- One of a pair of uprights by which a side brush's motor plate hangs on its lifting arm and a levelling link.
- Datum: the motor plate's top face, at the brush's axis; distances run towards the arm.
- Arm pin: 12 mm, at 65 mm, 20 mm up. Link pin: 8 mm, at 65 mm, 90 mm up; only the outer upright carries the link.
- The pair stands 45 mm apart inside. The arm pin leaves 5.2 mm for each.
- The motor's housing reaches to 45 mm, up to 65 mm high. The plate ends at 84 mm.
- Loads: 7 kg centred on the brush's axis; 58 N of drag at the floor, 170 mm below the datum.
- Road dirt and water.
- 800 a year.

Weight and drag both try to tip the plate about the arm pin. The link holds it 70 mm higher, with (69 × 65 + 58 × 190)/70 = 220 N. That bends the upright at its foot by 220 N × 90 mm = 20 N m. A flat 5 mm plate, 35 mm wide at the foot, sees 20 MPa, so plain S235 is enough. The pin's grip allows no thicker sheet.

The foot starts at 48 mm, 3 mm clear of the motor, and ends at 83 mm, on the plate. Above the arm pin the outline tapers to 26 mm at the link pin, which leaves nearly 9 mm beside the hole.

Holes are 12.2 and 8.3 mm. Both uprights have both holes, so one laser-cut shape serves all four places, left and right. They are welded to the motor plate and coated with it.

CAD program (build123d, mm):

```python
"""Plate ear. x runs from the brush's axis towards the arm; z = 0 is the floor, 170 mm below the motor plate's top face; y = 0 is the middle of the sheet."""

from math import atan2, copysign, cos, tan
from build123d import *

CUT = Mode.SUBTRACT
X, Y, Z = Vector(1, 0, 0), Vector(0, 1, 0), Vector(0, 0, 1)


def shifted(corners, by, closed=True):
    """Corners (u, v, radius) moved to the left of their line, each with the angle that the line turns there."""
    at, moved = [Vector(*c[:2]) for c in corners], []
    for k, p in enumerate(at):
        before = (p - at[k - 1] if closed or k else at[1] - p).normalized()
        after = (at[(k + 1) % len(at)] - p).normalized() if closed or k < len(at) - 1 else before
        turn = atan2(before.cross(after).Z, before.dot(after))
        q = p + Z.cross(before) * by - before * by * tan(turn / 2)
        r = corners[k][2] if len(corners[k]) > 2 else 0
        moved.append((q.X, q.Y, max(r - copysign(1, turn) * by, 0) if r else 0, turn))
    return moved


def outline(corners, grow=0):
    """A sketch through corners (u, v) or (u, v, radius), larger all round by grow."""
    if sum(c[3] for c in shifted(corners, 0)) < 0:
        corners = corners[::-1]
    corners = shifted(corners, -grow)
    at, bends, edges = [Vector(*c[:2]) for c in corners], [], []
    for k, (_, _, r, turn) in enumerate(corners):
        back, on = (at[k - 1] - at[k]).normalized(), (at[(k + 1) % len(at)] - at[k]).normalized()
        reach = r * tan(abs(turn) / 2)
        crown = at[k] + (back + on).normalized() * (r / cos(turn / 2) - r) if reach > 1e-6 else None
        bends.append((at[k] + back * reach, crown, at[k] + on * reach))
    for (start, crown, end), following in zip(bends, bends[1:] + bends[:1]):
        if crown is not None:
            edges.append(Edge.make_three_point_arc(start, crown, end))
        if (following[0] - end).length > 1e-6:
            edges.append(Edge.make_line(end, following[0]))
    return Face(Wire(edges))


def across(axis, at):
    """The sketch plane across an axis: x has (y, z), y has (x, z), z has (x, y); a plane is offset."""
    if isinstance(axis, Plane):
        return axis.offset(at), axis.z_dir
    return {"x": (Plane.YZ.offset(at), X), "y": (Plane.XZ.offset(-at), Y), "z": (Plane.XY.offset(at), Z)}[axis]


def push(axis, start, end, sketches, mode):
    plane, way = across(axis, min(start, end))
    extrude([plane * s for s in sketches], abs(end - start), dir=way, mode=mode)


def slab(axis, start, end, *outlines, mode=Mode.ADD):
    """Extrudes outlines along an axis."""
    push(axis, start, end, [outline(o) for o in outlines], mode)


def rod(axis, start, end, d, places=((0, 0),), mode=Mode.ADD):
    """Extrudes circles along an axis."""
    push(axis, start, end, [Pos(*p) * Face(Wire.make_circle(d / 2)) for p in places], mode)


def holes(axis, start, end, d, places=((0, 0),)):
    rod(axis, start, end, d, places, CUT)


SEAT_PLATE = 170
ARM_NOSE = (65, 190)
LINK_NOSE = (65, 260)

with BuildPart() as ear:
    top = LINK_NOSE[1] + 13
    slab("y", -2.5, 2.5, [(48, SEAT_PLATE), (83, SEAT_PLATE), (83, 205, 30), (77, top, 11), (53, top, 11), (48, 205, 30)])
    holes("y", -3, 3, 12.2, [ARM_NOSE])
    holes("y", -3, 3, 8.3, [LINK_NOSE])

result = ear.part
```
